- White cover round the front end of a low indoor robot, 400 a year.
- Datum: floor, and the robot's middle; the front is at -x.
- It meets the side covers at x -101.
- Caster wheels swing about x -285, y ±163; from 64 mm upward they reach 56 mm from that axis.
- A safety scanner's beam leaves 230 mm above the floor at the front edge, and needs 8 mm free under it.
- What must show: two charging strips, 84 x 8, at z 100 and 137; a 12 mm receiver at z 119; two 16 mm sonar eyes at y ±14, z 171. Their faces are at about x -369.
- It hangs on the frame by six ABS blocks, glued inside it afterwards: two take screws, and four slide under and over a frame plate at z 100 to 105.
- Knees push it with up to 200 N.
- Overall width of the robot: at most 550 mm.

A cover nearly half a metre wide, at 400 a year, doesn't pay for an injection mould. I vacuum form it from ABS, with a 2.5 mm wall; a one-sided tool is enough.

It runs from 64 to 222 mm, where the beam's free zone ends. The corners have 80 mm radius and wrap round the casters with about 10 mm to spare. Ends and sides are bowed, which stiffens thin sheet against knees, as does the ledge at 186 mm under the sloping shoulder. At the top the sheet turns inward and ends 50 mm in from the outline. The walls lean by 1.5 degrees, to leave the tool.

The openings are routed afterwards, 1 mm larger all round than what stands in them, so small errors in hanging the cover don't show as contact. The edge at the seam stops 0.3 mm short of the joint's middle.

CAD program (build123d, mm):

```python
"""Front skirt."""

import functools
import math
from build123d import *

SKIRT_PLAN = (370, 241, 80, 4500, 1400)
SKIRT_Z, SKIRT_CREASE, SKIRT_TOP = 64, 186, 222
SKIRT_WALL, SKIRT_DRAFT, SKIRT_OPENING = 2.5, 1.5, 50
SKIRT_SHOULDER = [(13, 189, 2), (38, SKIRT_TOP, 12)]  # inset, height, radius
SEAM_X, SEAM_GAP = 101, 0.6
SONAR_Y, SONAR_Z, SONAR_D = 14, 171, 16
CONTACT_ZS = (100, 137)
CONTACT_L = 84
CONTACT_H = 8
DOCK_EYE_Z, DOCK_EYE_D = 119, 12
OPENING_GAP = 1  # all round what stands in an opening of the front skirt


def plan_points(plan, inset=0):
    """Sizes of a plan drawn in by inset; where its corner meets the side and the end; the corner's centre."""
    a, b, r, side_r, end_r = (v - inset for v in plan)
    x = y = 0
    for _ in range(12):
        y = b - side_r + math.sqrt((side_r - r) ** 2 - x * x)
        x = a - end_r + math.sqrt((end_r - r) ** 2 - y * y)
    side = (x * side_r / (side_r - r), b - side_r + (y - b + side_r) * side_r / (side_r - r))
    end = (a - end_r + (x - a + end_r) * end_r / (end_r - r), y * end_r / (end_r - r))
    return a, b, r, side_r, end_r, side, end, (x, y)


def rounded_edges(points):
    """Lines through points, with an arc at each point that has a radius."""
    edges, last = [], Vector(points[0][:2])
    for before, here, after in zip(points, points[1:], points[2:]):
        corner, r = Vector(here[:2]), here[2] if len(here) > 2 else 0
        a, b = ((Vector(p[:2]) - corner).normalized() for p in (before, after))
        half = math.radians(a.get_angle(b)) / 2
        start, end = (corner + way * (r / math.tan(half)) for way in (a, b))
        edges.append(Edge.make_line(last, start))
        if r:
            edges.append(Edge.make_three_point_arc(start, corner + (a + b).normalized() * (r / math.sin(half) - r), end))
        last = end
    return [*edges, Edge.make_line(last, Vector(points[-1][:2]))]


def beside(points, by):
    """The same run of lines and arcs, moved to its left."""
    ways = [(Vector(q[:2]) - Vector(p[:2])).normalized() for p, q in zip(points, points[1:])]
    moved = []
    for p, a, b in zip(points, [ways[0], *ways], [*ways, ways[-1]]):
        middle = (a + b).normalized()
        q = Vector(p[:2]) + Vector(-middle.Y, middle.X) * (by / middle.dot(a))
        moved.append((q.X, q.Y, *[r - by * math.copysign(1, a.cross(b).Z) for r in p[2:]]))
    return moved


def wall(points, near, far):
    one, other = beside(points, near), beside(points, far)
    ends = [Edge.make_line(one[k][:2], other[k][:2]) for k in (0, -1)]
    face = Face(Wire([*rounded_edges(one), ends[1], *rounded_edges(other), ends[0]]))
    return face if face.normal_at().Z > 0 else -face


def round_plan(plan, section):
    """A section (x outward from the plan's outline, y up) revolved along each of the plan's eight arcs."""
    a, b, r, side_r, end_r, (sx, sy), (ex, ey), (cx, cy) = plan_points(plan)
    end, side = math.degrees(math.asin(ey / end_r)), math.degrees(math.asin(sx / side_r))
    arcs = [((a - end_r, 0), end_r, -end, 2 * end), ((cx, cy), r, end, 90 - side - end),
            ((0, b - side_r), side_r, 90 - side, 2 * side), ((-cx, cy), r, 90 + side, 90 - side - end)]
    with BuildPart() as ring:
        for turn in (0, 180):
            for centre, radius, start, sweep_by in arcs:
                at = Rot(0, 0, turn) * Location(centre)
                revolve(at * Rot(0, 0, start) * Pos(radius, 0, 0) * Rot(90, 0, 0) * section, Axis(at.position, (0, 0, 1)), sweep_by)
    return ring.part


def circles(*groups):
    """Circles for holes: each group is a diameter and its centres."""
    with BuildSketch() as sketch:
        for d, centres in groups:
            with Locations(*centres):
                Circle(d / 2)
    return sketch.sketch


FAR = 500


def skirt_inset(z):
    return (z - SKIRT_Z) * math.tan(math.radians(SKIRT_DRAFT))


def skirt_line(start=SKIRT_Z - 1, end=SKIRT_OPENING):
    """The skirt's outside, from its lower edge over the ledge and shoulder to its inner edge at the top."""
    return [(-skirt_inset(start), start), (-skirt_inset(SKIRT_CREASE), SKIRT_CREASE, 6), *[(-d, z, r) for d, z, r in SKIRT_SHOULDER], (-end, SKIRT_TOP)]


@functools.cache
def skirt(opening=SKIRT_OPENING):
    with BuildPart() as shell:
        add(round_plan(SKIRT_PLAN, wall(skirt_line(end=opening), 0, SKIRT_WALL)))
        split(bisect_by=Plane.XY.offset(SKIRT_Z))
    return shell.part


with BuildPart() as cover:
    add(skirt())
    split(bisect_by=Plane.YZ.offset(-SEAM_X - SEAM_GAP / 2), keep=Keep.BOTTOM)
    with BuildSketch(Plane.YZ):
        add(circles((SONAR_D + 2 * OPENING_GAP, [(-SONAR_Y, SONAR_Z), (SONAR_Y, SONAR_Z)]), (DOCK_EYE_D + 2 * OPENING_GAP, [(0, DOCK_EYE_Z)])))
        with Locations(*[(0, z) for z in CONTACT_ZS]):
            SlotOverall(CONTACT_L + 2 * OPENING_GAP, CONTACT_H + 2 * OPENING_GAP)
    extrude(amount=-FAR, mode=Mode.SUBTRACT)

result = cover.part
```
